- Seals a plastic hood against the side wall of a robot's elbow housing.
- Datum: the elbow axis; (x forward, z up) in mm.
- The housing's rim is 14 mm wide. Its outer edge runs through (105, −128), (−98, −128), (−152, 52), (−181, 90), (−181, 195), (−122, 329), (0, 332) and (170, 325), with corner radii of 45, 40, 45, 60, 48 and 900 from the second point on. A front wall ends it at x = 105.
- The hood's edge is 3 mm thick, follows that outer edge and stops 2.5 mm above the rim.
- A screw ledge on the housing fills x −178 to −155, z 110 to 178.
- A second foam gasket seals the hood's front edge against the front wall. It stands on both ends of this one, at x 101 to 105, and is glued to them.
- Dust and hosing; the hood comes off for service.
- Yearly need: 1,000.

A moulded hood is never quite flat, so the seal has to be soft and forgiving. Closed-cell foam takes no water, and a steel-rule die cuts the whole strip in one stroke.

The foam is 4 mm thick. The hood stops 2.5 mm above the rim, which squeezes it by 37%.

The strip follows the rim's outer edge and is 10 mm wide. The hood's 3 mm edge can then land a few millimetres inward and still meet foam, and the strip stays on the 14 mm rim. It is open at the front, where it ends flush at x = 105.

At the screw ledge it is notched from z 109 to 179, which leaves only 3 mm of foam, right under the hood's edge. That is the narrowest place, and it needs care when the gasket is glued down.

The part in build123d (millimetres):

```python
"""Side gasket, drawn flat: x is forward, y is the brief's z (up), and z is the thickness, with the face on the rim at z = 4."""

import math
from build123d import *

CUT = Mode.SUBTRACT


class Wrap(list):
    """An outline drawn tight round circles (u, v, radius), anticlockwise."""


def box(u0, u1, v0, v1, r=0):
    return [(u0, v0, r), (u1, v0, r), (u1, v1, r), (u0, v1, r)]


def point(axis, h, u=0, v=0):
    return Vector({"X": (h, u, v), "Y": (u, h, v), "Z": (u, v, h)}[axis[-1]])


FRONT_SEAM = 105


def elbow_side(top, bottom):
    """The rim's outer edge, seen along the elbow axis; it runs on past the front wall."""
    return [(170, bottom, 0), (170, top - 7, 0), (0, top, 900), (-122, top - 3, 48), (-181, 195, 60), (-181, 90, 45), (-152, 52, 40), (-98, bottom, 45)]


HOOD_WALL = 3
HOOD_BACK = -181
HOUSING_SPAN = (332, -128)
BACK_LEDGE = (110, 178)
GASKET = 4
GASKET_WIDTH = 10


def corner_circles(outline, inset):
    """The circle in each corner of an outline that is set in by inset; hollow corners have a negative radius."""
    if isinstance(outline, Wrap):
        return [(Vector(u, v), max(r - inset, 0.5)) for u, v, r in outline]
    if sum(a[0] * b[1] - a[1] * b[0] for a, b in zip(outline, outline[1:] + outline[:1])) < 0:
        outline = outline[::-1]
    circles = []
    for before, here, after in zip(outline[-1:] + outline[:-1], outline, outline[1:] + outline[:1]):
        at = Vector(*here[:2])
        a, b = (at - Vector(*before[:2])).normalized(), (Vector(*after[:2]) - at).normalized()
        side = math.copysign(1, a.cross(b).Z)
        r = side * max(here[2] - side * inset, min(here[2], 2)) if here[2:] and here[2] else 0
        circles.append((at + Vector(-a.Y - b.Y, a.X + b.X) * ((inset + r) / (1 + a.dot(b))), r))
    return circles


def drawn(outline, place, inset=0):
    """A face of lines and tangent arcs; place(u, v) lays it in space."""
    circles, edges = corner_circles(outline, inset), []
    pairs = list(zip(circles, circles[1:] + circles[:1]))
    normals = [math.atan2((d - c).Y, (d - c).X) - math.acos(max(-1, min(1, (r - s) / (d - c).length))) if (d - c).length > 1e-6 else None for (c, r), (d, s) in pairs]
    runs = [(pair, n) for pair, n in zip(pairs, normals) if n is not None]

    def rim(centre, r, angle):
        return place(centre.X + r * math.cos(angle), centre.Y + r * math.sin(angle))

    for (_, before), ((here, there), after) in zip(runs[-1:] + runs[:-1], runs):
        if here[1]:
            sweep = (after - before) % math.copysign(math.tau, here[1])
            edges.append(Edge.make_three_point_arc(*(rim(*here, before + sweep * k / 2) for k in range(3))))
        if (rim(*here, after) - rim(*there, after)).length > 1e-5:
            edges.append(Edge.make_line(rim(*here, after), rim(*there, after)))
    return Face(Wire(edges))


def sketch(axis, h, outline, inset=0):
    if len(outline) == 1:
        u, v, r = outline[0]
        return Face(Wire.make_circle(r - inset, Plane(point(axis, h, u, v), point(axis, 0, 1, 0), point(axis, 1))))
    return drawn(outline, lambda u, v: point(axis, h, u, v), inset)


def pad(axis, outline, start, end, mode=Mode.ADD):
    extrude(sketch(axis, start, outline), abs(end - start), point(axis, math.copysign(1, end - start)), mode=mode)


with BuildPart() as gasket:
    pad("Z", elbow_side(*HOUSING_SPAN), 0, GASKET)
    extrude(sketch("Z", 0, elbow_side(*HOUSING_SPAN), GASKET_WIDTH), GASKET, (0, 0, 1), mode=CUT)
    pad("Z", box(FRONT_SEAM, 200, -150, 350), 0, GASKET, CUT)
    pad("Z", box(HOOD_BACK + HOOD_WALL, -140, BACK_LEDGE[0] - 1, BACK_LEDGE[1] + 1, 1), 0, GASKET, CUT)

result = gasket.part
```
